Design the floor and both ends of an open robot tub; 100 are needed a year. Measure from the centre of the floor's underside, x across and y to the rear. Side walls stand at x = ±183.24, with 30.6 mm slots at y = ±160. Ribs with 30 x 4.76 mm tabs at x = ±140 cross at y = ±72.62 and ±247.38. M6 battery screws pass at (±112, ±160). M5 studs stand at (±85.5, -376), (±85.5, -312), (-8, -16) and (-8, 46). The rear end holds keyed 22 mm necks at x = 0, 50 and 92 and a 32 x 22 mm breaker face at x = -66 with M5 screws 30 mm either side, all 85 high; flatted 12 mm necks at x = 120 and 146, 72 high; and a 6 mm neck at x = 168, 97 high. Rails lie 149.24 high. The walls end at y = ±447. Two 11.2 kg batteries load it, at 2 g in bumps, in rain and mud.

Floor and ends are one sheet of aluminium 5052, 4.76 mm thick, laser-cut and bent four times by 45°. One blank leaves no seam across the belly, and the slopes, 46 mm high, ride over stones where a square corner would catch. The inside bend radius is 6 mm. The ends stand at y = ±437, 10 mm inside the walls' ends, which leaves a ledge for the weld.

Tabs 30 mm long enter the walls' slots, and the rib slots have 0.3 mm play a side, so the tub locates itself for welding. The stud holes are 5 mm, for studs pressed in flush from below. The rear openings for the keyed and flatted necks copy their shapes, so that these can't turn when their nuts are tightened. Ten 8 mm holes drain the floor: six in front of, between and behind the batteries, and four beside them, at (±160, ±160). The two bays in which the batteries lie are shut in by the ribs, and without holes of their own their water would get out only at the ribs' lower corners, which are cut off by 8 mm to clear the walls' welds, and mud can block these. Each end has a shallow notch in its top edge, 190 mm wide.

The part in build123d (millimetres):

```python
"""Floor pan. Floor, slopes and end walls of one sheet; z = 0 is the underside."""

from math import radians, tan
from build123d import *

TUB_HALF_W = 188
TUB_TOP = 272
PLATE_T = 4.76
WALL_TOP = TUB_TOP - PLATE_T
INSIDE_HALF_W = TUB_HALF_W - PLATE_T
PAN_T, PAN_BEND = PLATE_T, 6
PAN_HALF_L, PAN_UNDERSIDE, PAN_CHAMFER = 437, 118, 46
NOTCH_TOP, NOTCH_BOTTOM, NOTCH_SILL = 190, 160, 236
TAB_L, TAB_PLAY = 30, 0.3  # play on each side
RIB_TAB_X = 140
DRAIN_D, DRAINS = 8, [(x, y) for x in (-160, 160) for y in (-280, -160, 0, 160, 280)]  # two in each bay, as the ribs dam the floor
M5_HOLE, M6_HOLE = 5.5, 6.6
BATTERY_W = 160
BATTERY_Y = 160
BATTERY_PLAY = 5
RIB_Y = [end * BATTERY_Y + way * (BATTERY_W / 2 + BATTERY_PLAY + PAN_T / 2) for end in (-1, 1) for way in (-1, 1)]
ROD_X = 112
COVER_Y = -358
POST_X = 85.5
POSTS = [(side * POST_X, y) for side in (-1, 1) for y in (-18, 46)]
PANEL_Z = 203
BREAKER, STOP_BUTTON, MAIN_SWITCH, CHARGE_SOCKET = ((x, PANEL_Z) for x in (-66, 0, 50, 92))
CHARGE_FUSE, CONTROL_FUSE, AERIAL = (120, 190), (146, 190), (168, 215)
LARGE_NECK, FUSE_NECK, AERIAL_NECK, NECK_PLAY = 22, 12, 6, 0.5
NECK_KEY_W, NECK_KEY_TOP = 3, 12.7  # the keyed 22 mm cut-out of IEC 60947-5-1
FUSE_FLAT = 5.2  # from the axis
BREAKER_FACE = (32, 22)
BREAKER_SCREW_X = 30
CONTACTOR = (-20, 15)
COIL_X = 12
CONTACTOR_SCREW_Y = 31
UP = (Align.CENTER, Align.CENTER, Align.MIN)


def bent_section(plane, points, radius, thickness):
    """The section of a bent sheet, from the corners of its middle line."""
    with BuildSketch(plane) as section:
        with BuildLine():
            FilletPolyline(*points, radius=radius)
        trace(line_width=thickness)
    return section.sketch


RODS = [(side * ROD_X, end * BATTERY_Y) for end in (-1, 1) for side in (-1, 1)]
POST_FEET = [(x, COVER_Y + y) for x, y in POSTS]
EARS = [(CONTACTOR[0] + COIL_X, CONTACTOR[1] + way * CONTACTOR_SCREW_Y) for way in (-1, 1)]
FLOOR_STUDS, STUD_D = POST_FEET + EARS, 5  # flush-head studs, so that the electrics are fitted from above
BREAKER_SCREWS = [(BREAKER[0] + way * BREAKER_SCREW_X, PANEL_Z) for way in (-1, 1)]


def floor_cutouts():
    with BuildSketch() as cutouts:
        with Locations(*DRAINS):
            Circle(DRAIN_D / 2)
        with Locations(*RODS):
            Circle(M6_HOLE / 2)
        with Locations(*[(side * RIB_TAB_X, y) for side in (-1, 1) for y in RIB_Y]):
            Rectangle(TAB_L + 2 * TAB_PLAY, PAN_T + 2 * TAB_PLAY)
    return cutouts.sketch


def rear_cutouts():
    """For the switch gear, with notches, flats or screw holes against turning; y is the height above the ground."""
    with BuildSketch() as cutouts:
        with Locations(STOP_BUTTON, MAIN_SWITCH, CHARGE_SOCKET):
            Circle((LARGE_NECK + NECK_PLAY) / 2)
            Rectangle(NECK_KEY_W + NECK_PLAY, NECK_KEY_TOP + NECK_PLAY / 2, align=(Align.CENTER, Align.MIN))
        with Locations(CHARGE_FUSE, CONTROL_FUSE):
            Circle((FUSE_NECK + NECK_PLAY) / 2)
            with Locations((0, FUSE_FLAT + NECK_PLAY / 2)):
                Rectangle(FUSE_NECK, 2, align=(Align.CENTER, Align.MIN), mode=Mode.SUBTRACT)
        with Locations(AERIAL):
            Circle((AERIAL_NECK + NECK_PLAY) / 2)
        with Locations(BREAKER):
            RectangleRounded(*[size + 2 * NECK_PLAY for size in BREAKER_FACE], 3)
        with Locations(*BREAKER_SCREWS):
            Circle(M5_HOLE / 2)
    return cutouts.sketch


def end_notch():
    """The notch of an end wall, hanging from the origin."""
    with BuildSketch() as notch:
        depth = WALL_TOP - NOTCH_SILL
        Polygon((-NOTCH_TOP / 2, 0), (-NOTCH_BOTTOM / 2, -depth), (NOTCH_BOTTOM / 2, -depth), (NOTCH_TOP / 2, 0), align=None)
        fillet(notch.vertices().group_by(Axis.Y)[0], 4)
    return notch.sketch


inset, height = PAN_T / 2, WALL_TOP - PAN_UNDERSIDE
mitre = inset * tan(radians(22.5))
half = [(PAN_HALF_L - PAN_CHAMFER - mitre, inset), (PAN_HALF_L - inset, PAN_CHAMFER + mitre), (PAN_HALF_L - inset, height)]
with BuildPart() as pan:
    section = bent_section(Plane.YZ, [*[(-y, z) for y, z in half[::-1]], *half], PAN_BEND + inset, PAN_T)
    extrude(section, amount=INSIDE_HALF_W, both=True)
    with Locations(*[(0, end * BATTERY_Y) for end in (-1, 1)]):
        Box(2 * TUB_HALF_W, TAB_L, PAN_T, align=UP)
    extrude(floor_cutouts(), amount=PAN_T, mode=Mode.SUBTRACT)
    extrude(Plane.XZ.shift_origin((0, 0, height)) * end_notch(), amount=PAN_HALF_L + 1, both=True, mode=Mode.SUBTRACT)
    extrude(Pos(0, PAN_HALF_L, -PAN_UNDERSIDE) * (Plane.XZ * rear_cutouts()), amount=PAN_T, dir=(0, -1, 0), mode=Mode.SUBTRACT)
    with Locations(*FLOOR_STUDS):
        Hole(STUD_D / 2)

result = pan.part
```
